This platform carries the battery and the flight controller's mounts inside the round body of a six-rotor aircraft. Datum: body centre, nose toward -y.

- It enters from above through an opening 225 mm (x) by 217 mm.
- It can rest on ribs at 0, 180, 240 and 300 degrees from radius 90 to 110 mm, and on four M3 studs on a 194 mm circle, at 45 degrees to x and y.
- Battery 195 x 91 mm, 2.6 kg, centred, long way on x; 100 N down on landing. Two 20 mm straps at x = ±40.
- End stops 3 mm thick at x = ±101.5, with tenons 20 mm wide.
- Four damping balls on a 42 mm square about y = -76; each buttons through a 5 mm hole in 1.5 mm plate.
- A key must reach bolts below at (±70, ±38).
- A circuit board 100 x 48 mm about y = 80 is already in place, higher up.
- 400 a year, as light as possible.

The damping balls fix the thickness at 1.5 mm. I rout the deck from phenolic laminate, which does not conduct beside a battery and needs no mould. A 214 mm disc passes the 217 mm opening and still reaches 17 mm over the ribs.

The board is fitted first and stands higher, so the deck has to drop past it: a notch 104 mm wide, starting at y = 54, leaves 2 mm round it. The strap slots begin 1 mm outside the battery's sides. The stops get slots 3.2 mm wide with 20 mm of straight length, so that the tenons drop in with room for glue.

Windows of 20 x 32 mm stand over the four bolts. To save mass I also cut a 64 mm hole in the middle, two of 40 mm beside it and three of 32 mm near the front. The outer two of these leave less than 3 mm of deck on the front ribs, so the studs carry most of the load there. The narrowest webs, between the 40 mm holes and the bolt windows, are 2 mm.

The part in CadQuery (millimetres):

```python
"""Deck. The power board stands in its notch. The windows pass a key for the gear bolts."""

import math
import cadquery as cq

M3_HOLE = 3.4
POST_CIRCLE = 194
POST_COUNT = 4
POST_ANGLE = 45
DECK_D, DECK_T = 214, 1.5
PACK_L, PACK_W, PACK_PLAY = 195, 91, 5  # one six-cell 25 Ah pack, 64 high, lies across the deck, lower than the lid's seal; a second has no room
STOP_T = 3
STOP_TENON = 20
STOP_X = (PACK_L + PACK_PLAY + STOP_T) / 2
STRAP_X = 40
STRAP_SLOT = (22, 4)
STRAP_SLOT_Y = (PACK_W + STRAP_SLOT[1]) / 2 + 1
BOLT_WINDOW, DECK_CORNER, DECK_GAP = (20, 32), 4, 2
DECK_BORE, DECK_VENT_D, DECK_VENT_X, DECK_HOLE_D, DECK_HOLE_X = 64, 40, 62, 32, 45
TRAY_Y = -76
DAMPER_SQUARE = 42
DAMPER_NECK = 5
BOARD_Y = 80
BOARD_L = 100
BOARD_W = 48
ARCH_Y = 38
GEAR_BOLT_X = 70


def sin(degrees):
    return math.sin(math.radians(degrees))


def cos(degrees):
    return math.cos(math.radians(degrees))


def polar(radius, degrees):
    return radius * cos(degrees), radius * sin(degrees)


def square(side, y=0):
    return [(i * side / 2, y + j * side / 2) for i in (-1, 1) for j in (-1, 1)]


SIDES = (-1, 1)
POSTS = [polar(POST_CIRCLE / 2, POST_ANGLE + k * 360 / POST_COUNT) for k in range(POST_COUNT)]
DAMPERS = square(DAMPER_SQUARE, TRAY_Y)
GEAR_BOLTS = [(i * GEAR_BOLT_X, j * ARCH_Y) for j in SIDES for i in SIDES]
DECK_VENTS = [(i * DECK_VENT_X, 0) for i in SIDES]
DECK_HOLES = [(i * DECK_HOLE_X, TRAY_Y) for i in (-1, 0, 1)]
STOP_SPOTS = [(i * STOP_X, 0) for i in SIDES]
STRAP_SLOTS = [(i * STRAP_X, j * STRAP_SLOT_Y) for i in SIDES for j in SIDES]

notch = (
    cq.Workplane("XY")
    .box(BOARD_L + 2 * DECK_GAP, DECK_D, DECK_T, centered=(True, False, False))
    .translate((0, BOARD_Y - BOARD_W / 2 - DECK_GAP, 0))
)
windows = (
    cq.Workplane("XY")
    .pushPoints(GEAR_BOLTS)
    .rect(*BOLT_WINDOW)
    .extrude(DECK_T)
    .edges("|Z")
    .fillet(DECK_CORNER)
)

deck = (
    cq.Workplane("XY")
    .circle(DECK_D / 2)
    .extrude(DECK_T)
    .cut(notch)
    .edges("|Z")
    .filter(lambda e: e.Center().y > 1)
    .fillet(DECK_CORNER)
)
for d, spots in ((DECK_BORE, [(0, 0)]), (DECK_VENT_D, DECK_VENTS), (DECK_HOLE_D, DECK_HOLES), (DAMPER_NECK, DAMPERS)):
    deck = deck.pushPoints(spots).circle(d / 2).cutThruAll()

result = (
    deck.cut(windows)
    .pushPoints(STRAP_SLOTS)
    .slot2D(sum(STRAP_SLOT), STRAP_SLOT[1])
    .cutThruAll()
    .pushPoints(STOP_SPOTS)
    .slot2D(STOP_TENON + STOP_T + 0.2, STOP_T + 0.2, 90)
    .cutThruAll()
    .pushPoints(POSTS)
    .circle(M3_HOLE / 2)
    .cutThruAll()
)
```
